This part is the rigid thumb inside a prosthetic hand. It swings 39° on an axle and meets two fingertips at once.

Datum: the axle's centre and the inner face of the side plate. x runs along the thumb, y square to it in the plane of swing, and heights are from the plate.

- Axle: 8 mm, in two flanged bushes, 10 mm outside, 3 mm long, flanges 1 mm. Plate and axle collar are 10.75 mm apart.
- Drive: a 4 mm pin at (-13.4, 3.9), pressed in from the plate side. The link on it begins at height 6.26.
- Grip: centre of the pad's round tip at (64, -1.8), height 11.5, about midway between the fingertips.

The hollow of the thumb is about 16 mm wide and 15.5 mm deep at the pad. Its middle line bows through (36, -6.4). Soft skin rubs on the part. A knock puts 100 N on the centre of the pad's tip, square to the thumb. Mass matters. 1,500 a year.

The drive lies close to the plate, but the pad must sit about midway between the fingers, so the thumb has to step sideways. Bending thick 7075 invites cracks, so I mill it from 7075-T6 bar in two set-ups and anodise it.

The hub is 8.25 mm thick. Two 1 mm flanges and 0.25 mm of play at each side make up the 10.75 mm. The tail is only 4.76 mm thick, which leaves 0.25 mm to the link.

From the root a 4 mm shank runs on at the pad's mid-height, so grip doesn't twist it. It is 10 mm deep at the root, where the knock gives 100 × 49 / 66.7 = 73 MPa, and 9 mm at the elbow.

The pad is 12.6 mm wide with edges rounded at 4 mm, to spread the grip and spare the skin. A 7 mm hole through it takes out weight where little stress runs.

Square edges would chafe the skin, so the shank's are rounded at 0.5 mm. Over the root that rounding would cut a notch under the shank, so a round foot, 11 mm across, fills it. The hole's mouths dip 0.3 mm over the pad's rounded edges, where a 0.5 mm rounding cut from the flank would barely touch them, so they flare at 2 mm. There the flare still leaves a corner of about 100°, which I break by hand, to about 0.3 mm, before anodising.

The shank ends inside the pad. At the pad's heel it is 9.6 mm deep and the pad 10 mm. If it widened to the full 14 mm of the tip, it would stand 0.9 mm proud of the heel and rub there.

CAD program (CadQuery, mm):

```python
"""Thumb lever. Its tail lies beside the thumb link. From the root it steps over to the middle, so that its pad meets both fingertips.
z = 0 is the hub's underside, 1.25 mm above the side plate."""

import math
import cadquery as cq

PLAY = 0.25
LEAD = 0.3
LEVER_T = 4.76
AXLE_D = 8
BUSH_WALL = 1
BUSH_FLANGE_T = 1
PIN_D = 4
PIN_SINK_D = 5.8
HUB_R = 7.5
EYE_R = 4.5
FINGER_PIVOT, THUMB_AXLE = cq.Vector(-11, 77), cq.Vector(32.5, 63.5)
ECCENTRIC = 0.6
ECCENTRIC_SET = 215
KNUCKLE_ARM = 14
KNUCKLE_ANGLE = 30
THUMB_ARM = 14
THUMB_LINK_L = 34.5
THUMB_LINE = [(45.5, 71.5, 5), (60, 86.5, 4.5), (68, 100, 5), (74.5, 111, 7)]  # root, elbow, and heel and tip of the pad
CROOK_R = 10
THUMB_SHANK_T, THUMB_PAD_T, THUMB_PAD_R, THUMB_PAD_HOLE_D, THUMB_LEAN = 4, 12.6, 4, 7, 50
THUMB_EDGE_R, THUMB_MOUTH_R = 0.5, 2  # on the shank's edges, and at the mouths of the pad's hole
FRAME_X = -9.5
FRAME_GAP = 24
THUMB_X = -10
INNER_X0 = FRAME_X - FRAME_GAP / 2
INDEX_X = INNER_X0 + BUSH_FLANGE_T + PLAY
THUMB_HUB_X1 = THUMB_X - THUMB_SHANK_T / 2


def polar(radius, angle):
    return cq.Vector(radius * math.cos(math.radians(angle)), radius * math.sin(math.radians(angle)))


def heading(way):
    return math.degrees(math.atan2(way.y, way.x))


def meet(a, reach_a, b, reach_b):
    """Where two links from a and b meet, on the left of the way from a to b."""
    span = (b - a).Length
    return a + polar(reach_a, heading(b - a) + math.degrees(math.acos((span**2 + reach_a**2 - reach_b**2) / (2 * span * reach_a))))


def disc(centre, radius):
    return (centre.x, centre.y, radius)


def crook(before, corner, after, half):
    """The hollow inside a bar that bends to the right at corner."""
    a, b, c = (cq.Vector(*p[:2]) for p in (before, corner, after))
    first, second = heading(b - a), heading(c - b)
    return disc(b + polar((half + CROOK_R) / math.cos(math.radians(first - second) / 2), (first + second) / 2 - 90), -CROOK_R)


def tangents(discs):
    """The straight runs round a row of discs (x, y, radius), each as start and end. A negative radius turns to the right."""
    runs = []
    for (x0, y0, r0), (x1, y1, r1) in zip(discs, discs[1:] + discs[:1]):
        span = cq.Vector(x1 - x0, y1 - y0)
        way = heading(span) - math.degrees(math.asin((r1 - r0) / span.Length))
        runs.append((cq.Vector(x0, y0) + polar(r0, way - 90), cq.Vector(x1, y1) + polar(r1, way - 90)))
    return runs


def slab(outline, low, high):
    """Those runs, and the arcs between them, extruded from low to high."""
    runs = tangents(outline)
    plan = cq.Workplane("XY", origin=(0, 0, low)).moveTo(runs[0][0].x, runs[0][0].y)
    for (_, end), (after, _) in zip(runs, runs[1:] + runs[:1]):
        plan = plan.lineTo(end.x, end.y).tangentArcPoint((after.x, after.y), relative=False)
    return plan.close().extrude(high - low)


THUMB_PIVOT = THUMB_AXLE + polar(ECCENTRIC, ECCENTRIC_SET)
KNUCKLE = FINGER_PIVOT + polar(KNUCKLE_ARM, KNUCKLE_ANGLE)
TAIL = meet(THUMB_PIVOT, THUMB_ARM, KNUCKLE, THUMB_LINK_L)

TOP, BOTTOM = 1, -1


def mouth(x, y, z, face):
    return cq.Workplane(cq.Plane(origin=(x, y, z), xDir=(1, 0, 0), normal=(0, 0, face)))


def along_thumb(point):
    """A point of the linkage, seen from the thumb's pivot with x along the thumb."""
    way = point - THUMB_PIVOT
    return polar(way.Length, heading(way) - THUMB_LEAN)


def thumb_plan():
    """Tail, root, shank and pad, each as outline, underside and top."""
    root, elbow, heel, tip = [disc(along_thumb(cq.Vector(y, z)), half) for y, z, half in THUMB_LINE]
    hub, tail, middle = (0, 0, HUB_R), disc(along_thumb(TAIL), EYE_R), THUMB_X - INDEX_X
    return [([tail, hub], 0, LEVER_T), ([hub, root], 0, THUMB_HUB_X1 - INDEX_X),
            # The shank ends inside the pad, slimmer than the tip, so that it doesn't stand proud at the heel.
            ([root, elbow, (*tip[:2], heel[2]), crook(tip, elbow, root, elbow[2])], middle - THUMB_SHANK_T / 2, middle + THUMB_SHANK_T / 2),
            ([heel, tip], middle - THUMB_PAD_T / 2, middle + THUMB_PAD_T / 2)]


def rounded(level, radius):
    """A level by itself, with its edges rounded before it joins the rest."""
    return slab(*level).faces("|Z").edges().fillet(radius)


tail, root, shank, pad = thumb_plan()

# The shank's foot, which fills the rounding under the shank where it stands on the root.
x, y, half = root[0][1]
foot = (
    cq.Workplane("XY", origin=(x, y, 0))
    .circle(half + THUMB_EDGE_R)
    .extrude((shank[1] + shank[2]) / 2)
    .edges(">Z")
    .fillet(2 * THUMB_EDGE_R)
)

thumb = (
    foot.union(rounded(shank, THUMB_EDGE_R))
    .union(rounded(pad, THUMB_PAD_R))
    .union(slab(*root))
    .union(slab(*tail))
)

bore_d = AXLE_D + 2 * BUSH_WALL
for z, face in ((root[2], TOP), (0, BOTTOM)):
    thumb = thumb.copyWorkplane(mouth(0, 0, z, face)).pushPoints([(0, 0)]).cskHole(bore_d, bore_d + 2 * LEAD, 90)
pin_x, pin_y, _ = tail[0][0]
thumb = thumb.copyWorkplane(mouth(pin_x, pin_y, 0, BOTTOM)).pushPoints([(0, 0)]).cskHole(PIN_D, PIN_SINK_D, 90)

# The pad's hole, with flared mouths.
(heel_x, heel_y, _), (tip_x, tip_y, _) = pad[0]
middle = ((heel_x + tip_x) / 2, (heel_y + tip_y) / 2, (pad[1] + pad[2]) / 2)
r, h = THUMB_PAD_HOLE_D / 2, THUMB_PAD_T / 2 + 0.1
bow = THUMB_MOUTH_R * (1 - math.sqrt(0.5))
pad_hole = (
    cq.Workplane("XZ", origin=middle)
    .moveTo(0, -h)
    .lineTo(r + THUMB_MOUTH_R, -h)
    .threePointArc((r + bow, -h + bow), (r, -h + THUMB_MOUTH_R))
    .lineTo(r, h - THUMB_MOUTH_R)
    .threePointArc((r + bow, h - bow), (r + THUMB_MOUTH_R, h))
    .lineTo(0, h)
    .close()
    .revolve(360, (0, 0), (0, 1))
)

result = thumb.cut(pad_hole)
```
